Left side and left half of the back of a charger cabinet, 1,000 a year. Heights from the floor, depths from the cabinet's front, widths from its middle, in mm.
- Corner posts, M5 threads: outer faces at width 128, depths 17 and 254, heights 468, 770, 1,084.
- Cabinet back at depth 268. A rail ends at height 425, the hood starts at 1,128.
- Door hinges: M5 at depth 36, heights 641, 663, 1,045, 1,067.
- Inner floor at height 563: 2.9 mm screws at depths 112 and 194, heights 475 and 505.
- A 6.5 kg charger hangs on the back: M5 at width 70, heights 665 and 1,035. The other half carries as much.
- Back: M22 cable glands at (25, 590), (70, 590), (40, 1,092); M5 earth stud at (97, 632).
- 12 m³/h of cooling air must enter between inner floor and charger, which starts at 650.

A side and half a back make an L with one bend, easy to fold and to coat. 1.5 mm DC01 is enough, since the corner posts carry the weight and the charger bridges the joint between the halves.

The side's outer face is at 129.5 mm, flat on the posts. The back stops 0.5 mm short of the middle. Height runs from 426 to 1,127 mm, 1 mm clear of rail and hood.

Screw holes for posts and charger are 6 mm, and the hinge's 5.5 mm, which keeps the door closer to its place. The glands get 22.5 mm holes, and the earth stud is pressed into a 5 mm one.

Air enters by fifteen upright slots, 16 by 6 mm, at 577 mm high. Together they open about 1,320 mm², so 12 m³/h passes at 2.5 m/s, gentle enough for small fans.

All openings are laser cut in the flat, then the sheet is bent and powder coated.

The model, in build123d:

```python
"""Left case. The cabinet's front is at y = 238, so a depth is y less 238; x and z are widths and heights."""

from math import radians, tan
from build123d import *

def grid(xs, ys):
    return [(x, y) for x in xs for y in ys]


def about(centre, points):
    return [(centre[0] + x, centre[1] + y) for x, y in points]


SIDES = (1, -1)  # left, right
BUTTON_HOLE = 22.5
DOCK_FRONT = 507
DOCK_X = 281
TUBE = 30
SKIN_T = 1.5
SKIN_R = 2
WAIST_Z = 425
GUARD_Y = 240
CASE_GLANDS = [(25, 590), (70, 590), (40, 1092)]  # in each half of the cabinet's back
STILE = 20
STILE_X = 118
STILE_YS = (GUARD_Y + TUBE / 2, DOCK_FRONT - TUBE / 2)
CABINET_X, CABINET_FRONT, CABINET_BACK = STILE_X + STILE / 2 + SKIN_T, 238, 506
HOOD_Z = 1128
CABINET_SCREW_ZS = (468, 770, 1084)
HINGE_ZS = (652, 1056)
VENT_Z = 577
HINGE_PITCH = 22
HINGE_REACH = 36
HINGE_SCREW_ZS = [z + s * HINGE_PITCH / 2 for z in HINGE_ZS for s in SIDES]
CASE_STUD = (97, 632)
CHARGER_Z, CHARGER_BOLTS = 850, grid((-70, 70), (-185, 185))
PAN_SCREWS = grid((350, 432), (475, 505))


def holes(diameter, points, mode=Mode.SUBTRACT):
    with Locations(*points):
        Circle(diameter / 2, mode=mode)


def stub(diameter, length, start, way, mode=Mode.ADD, taper=0):
    """A round boss or hole from a point along any direction; a taper narrows it on the way."""
    foot = (Align.CENTER, Align.CENTER, Align.MIN)
    with Locations(Plane(start, z_dir=way)):
        if taper:
            Cone(diameter / 2, diameter / 2 - length * tan(radians(taper)), length, align=foot, mode=mode)
        else:
            Cylinder(diameter / 2, length, align=foot, mode=mode)


def folded(plane, points, thickness, radius):
    """The section of bent sheet, from the corners of its middle line and the inside radius."""
    with BuildSketch(plane) as section:
        with BuildLine() as middle:
            FilletPolyline(*points, radius=radius + thickness / 2)
        trace(middle.edges(), line_width=thickness)
    return section.sketch


def case_half(side):
    """One side of the cabinet with half of its back."""
    wall, back = side * (CABINET_X - SKIN_T / 2), CABINET_BACK - SKIN_T / 2
    with BuildPart() as case:
        extrude(folded(Plane.XY.offset(WAIST_Z + 1), [(wall, CABINET_FRONT), (wall, back), (side * 0.5, back)], SKIN_T, SKIN_R), amount=HOOD_Z - WAIST_Z - 2, dir=(0, 0, 1))
        with BuildSketch(Plane.YZ):
            with Locations(*grid(STILE_YS, CABINET_SCREW_ZS)):
                Circle(3)
            holes(3.6, PAN_SCREWS, Mode.ADD)
            with Locations(*[(290 + 12 * k, VENT_Z) for k in range(15)]):
                SlotOverall(16, 6, rotation=90)
        extrude(amount=DOCK_X, both=True, mode=Mode.SUBTRACT)
        with BuildSketch(Plane.XZ.offset(-CABINET_BACK)):
            with Locations(*about((0, CHARGER_Z), CHARGER_BOLTS)):
                Circle(3)
            holes(5, [(side * CASE_STUD[0], CASE_STUD[1])], Mode.ADD)
            holes(BUTTON_HOLE, [(side * x, z) for x, z in CASE_GLANDS], Mode.ADD)
        extrude(amount=SKIN_T, mode=Mode.SUBTRACT)
    return case.part


with BuildPart() as case:
    add(case_half(1))
    for z in HINGE_SCREW_ZS:
        stub(5.5, SKIN_T, (CABINET_X, CABINET_FRONT + HINGE_REACH, z), (-1, 0, 0), Mode.SUBTRACT)

result = case.part
```
